Each wheel of our tracked robot needs a hub that joins it to its axle; with four wheels that makes 400 hubs a year. Peak torque is 5.5 N m, reversing, in wet grit.

Take the wheel's inner face as zero and count outward. The wheel is a hollow plastic sandwich. Its inner web lies from 0 to 4 mm, with a 20 mm bore and three M3 countersunk screws coming outward on a 14.5 mm radius. Its outer web lies from 38 mm to a sunk face at 41.2 mm, with an 11 mm bore. Both webs have six 19 mm holes on a 27 mm radius, the first 30 degrees from a screw; keep them open.

The axle has a 13 mm collar that ends at zero, then runs on at 9.97 mm diameter to 33 mm. A 3 x 18 mm pin crosses it at 2 mm. An M4 button-head screw goes into its end from outside.

The hub must centre two thin plastic webs 34 mm apart and pass the pin's torque to one of them. I make it in one piece of 6061-T6, turned so that the bore and the inner disc's seat come from one chucking.

A 19.92 mm boss fills the inner web's bore and rests on the axle's collar. Behind the web stands a 5 mm flange with three M3 threads; each screw carries 5.5 / 0.0145 / 3 = 126 N at peak. A full 36 mm flange would overlap the wheel's holes by 0.5 mm, so three flats leave only the corners with the screws.

The slot across the boss is 3.1 mm wide and 3.7 deep, so the pin never touches its floor and the collar takes the clamping.

A 13 mm sleeve reaches outward and stops 0.5 mm short of the outer web, whose bore sits on a 10.92 mm nose. The 10 mm bore is 34 mm deep. Beyond it a 4.5 mm hole lets the M4 screw pull the hub onto the axle.

The part in FreeCAD (millimetres):

```python
"""Wheel hub. Z points outward from the wheel's inner face."""

from math import cos, radians, sin
import FreeCAD as App
import Part
from FreeCAD import Vector

CLEAR = {2: 2.3, 2.5: 2.8, 3: 3.4, 4: 4.5, 8: 8.3, 12: 12.3}
EDGE, FINE_EDGE = 0.4, 0.3
DISC_T, RING_T, WEB_T = 12, 18, 4
WHEEL_W = 2 * DISC_T + RING_T
FACE_SINK = (13, 0.8)
HUB_BOSS_D, HUB_FLANGE, HUB_FLAT_R, HUB_SLEEVE_D, HUB_NOSE_D = 20, (36, 5), 10.5, 13, 11
HUB_SCREW_R, HUB_SCREW_TURN, HUB_BORE_L, HUB_SLOT = 14.5, 30, 34, (3.1, 3.7)
AXLE_D = 10


def polar(r, angle):
    return r * cos(radians(angle)), r * sin(radians(angle))


def circle_of(r, count, start=0):
    return [polar(r, start + 360 * i / count) for i in range(count)]


def seat(d, depth, lead=EDGE):
    """A bore up from the inner face, with a lead-in."""
    return turned([(d / 2 + lead, 0), (d / 2, lead), (d / 2, depth)])


def stepped(start, steps, lead=EDGE):
    """The (r, z) outline of a turned piece from its steps (diameter, end), with a lead-in at both ends and every shoulder."""
    points, radii = [], [0, *(d / 2 for d, _ in steps), 0]
    for before, r, after, (_, end) in zip(radii, radii[1:], radii[2:], steps):
        points += [(r - lead, start), (r, start + lead)] if r - before > lead + 0.05 else [(r, start)]
        points += [(r, end - lead), (r - lead, end)] if r - after > lead + 0.05 else [(r, end)]
        start = end
    return points


def turned(outline):
    """The solid of that outline about Z, with its seam on +Y, where the slot and a flat are cut."""
    half = [(0, outline[0][1]), *outline, (0, outline[-1][1])]
    points = [Vector(0, r, z) for r, z in half]
    face = Part.Face(Part.makePolygon(points + points[:1]))
    return face.revolve(Vector(0, 0, 0), Vector(0, 0, 1), 360)


HUB_SCREWS = circle_of(HUB_SCREW_R, 3, HUB_SCREW_TURN)
HUB_L = WHEEL_W - FACE_SINK[1]
HUB_OUTLINE = stepped(0, [(HUB_BOSS_D - 0.08, WEB_T), (HUB_FLANGE[0], WEB_T + HUB_FLANGE[1]), (HUB_SLEEVE_D, WHEEL_W - WEB_T - 0.5), (HUB_NOSE_D - 0.08, HUB_L)])


def hub_flats():
    # A triangle's corners lie twice as far out as its flats
    corners = [Vector(x, y, 0) for x, y in circle_of(2 * HUB_FLAT_R, 3, HUB_SCREW_TURN)]
    return Part.Face(Part.makePolygon(corners + corners[:1]))


hub = turned(HUB_OUTLINE)
hub = hub.common(hub_flats().extrude(Vector(0, 0, HUB_L)))
hub = hub.cut(seat(AXLE_D, HUB_BORE_L, FINE_EDGE))
hub = hub.cut(Part.makeCylinder(CLEAR[4] / 2, HUB_L))
hub = hub.cut(Part.makeBox(HUB_SLOT[0], HUB_BOSS_D, HUB_SLOT[1], Vector(-HUB_SLOT[0] / 2, -HUB_BOSS_D / 2, 0)))
for x, y in HUB_SCREWS:
    hub = hub.cut(Part.makeCylinder(3 / 2, HUB_L, Vector(x, y, 0)))

result = hub.removeSplitter()
Part.show(result)
```
